We need 1,000 holders a year to locate a cuvette where two light paths cross at a right angle. The datum is the cuvette axis, at the top of two 8 mm wide mounting bosses.

- Cuvette: 12.5 x 12.5 x 45 mm, square corners, read 15 mm above its bottom. It is lowered and lifted by hand, so its upper third stays free to grip.
- Bosses: M3 threads 20 mm left and right of the axis.
- Light: both paths run 16.5 mm above the datum. Excitation enters from behind and must leave at the front. Emission leaves to the right, to a lens of 11 mm clear aperture 32 mm from the axis.
- Leaf spring: presses the cuvette to the right. It is a strip 3.5 mm wide, held on the left by an M3 x 5 screw 8 mm up, and turns inwards from 12.7 mm up.
- Room: the LED module's face is 11.8 mm behind the axis.
- Spilled water and ethanol must run out. Stray reflections spoil the reading.

Position and darkness matter here, so the holder is milled from aluminium bar and anodised black. The pocket is 12.8 mm square, 0.3 mm over the cuvette, and the spring takes up that play from left to right. It is 30 mm deep, which leaves 15 mm of glass to grip. Its floor is 1.5 mm thick and puts the reading height on the beam.

A cutter leaves 3.1 mm corner radii, which a square cuvette would foul. Four 4.5 mm holes relieve the corners and, drilled right through, drain the pocket. A 45 degree lead-in widens the mouth to 14.4 mm.

Three 5 mm beam holes let light in, through and out to the side. Where the side hole starts to flare, 10 mm out, the lens's cone from the middle of the cuvette has a radius of only 5.5 x 10 / 32 = 1.7 mm, so the hole passes it.

The left wall is 5.6 mm thick, so the spring's screw gets its thread without reaching the glass. A 4.2 mm slot above it lets the strip in. Ears 4 mm thick take the mounting screws.

CAD program (build123d, mm):

```python
"""Cuvette holder."""

from build123d import *

UP = (Align.CENTER, Align.CENTER, Align.MIN)
CUT = Mode.SUBTRACT
BEAM = 60
POCKET = 12.8
POCKET_H = 30
CELL_BEAM = 15
HOLDER, TOWER, HOLDER_SCREWS, RELIEF, RELIEF_D, POCKET_R, LEAD_IN, BEAM_D, BEAM_FLARE = (50, 20), 24, 40, 10.6, 4.5, 3.1, 0.8, 5, 9
HOLDER_Z, HOLDER_EAR = 43.5, 4  # BEAM and HOLDER_Z are heights in the instrument; here z = 0 is the top of the bosses, which keep the holder clear of spills
HOLDER_FOOT = BEAM - CELL_BEAM - HOLDER_Z
LEAF_SLOT = 4.2
LEAF_SCREW = 8
LEAF_KNEE = 13.5
BEAM_PORTS = [Plane((x, y, BEAM - HOLDER_Z), z_dir=(x, y, 0)) for x, y in ((0, HOLDER[1] / 2), (0, -HOLDER[1] / 2), (TOWER / 2, 0))]

top = HOLDER_FOOT + POCKET_H
with BuildPart() as holder:
    Box(*HOLDER, HOLDER_EAR, align=UP)
    Box(TOWER, HOLDER[1], top, align=UP)
    with BuildSketch(Plane.XY.offset(top)):
        RectangleRounded(POCKET, POCKET, POCKET_R)
    extrude(amount=-POCKET_H, mode=CUT)
    with BuildSketch(Plane.XY.offset(top - LEAD_IN)):  # lead-in
        RectangleRounded(POCKET, POCKET, POCKET_R)
    extrude(amount=LEAD_IN, taper=-45, mode=CUT)
    with GridLocations(RELIEF, RELIEF, 2, 2):  # reliefs for the cuvette's corners, which also drain the pocket
        Hole(RELIEF_D / 2)
    with GridLocations(HOLDER_SCREWS, 0, 2, 1):
        Hole(1.7)
    with Locations((-TOWER / 2, 0, LEAF_KNEE - 1)):
        Box(TOWER, LEAF_SLOT, top, align=UP, mode=CUT)
    with Locations(*BEAM_PORTS):
        CounterSinkHole(BEAM_D / 2, BEAM_FLARE / 2, 8, 90)
    with Locations((0, 0, LEAF_SCREW)):
        Cylinder(1.5, TOWER, rotation=(0, -90, 0), align=UP, mode=CUT)

result = holder.part
```
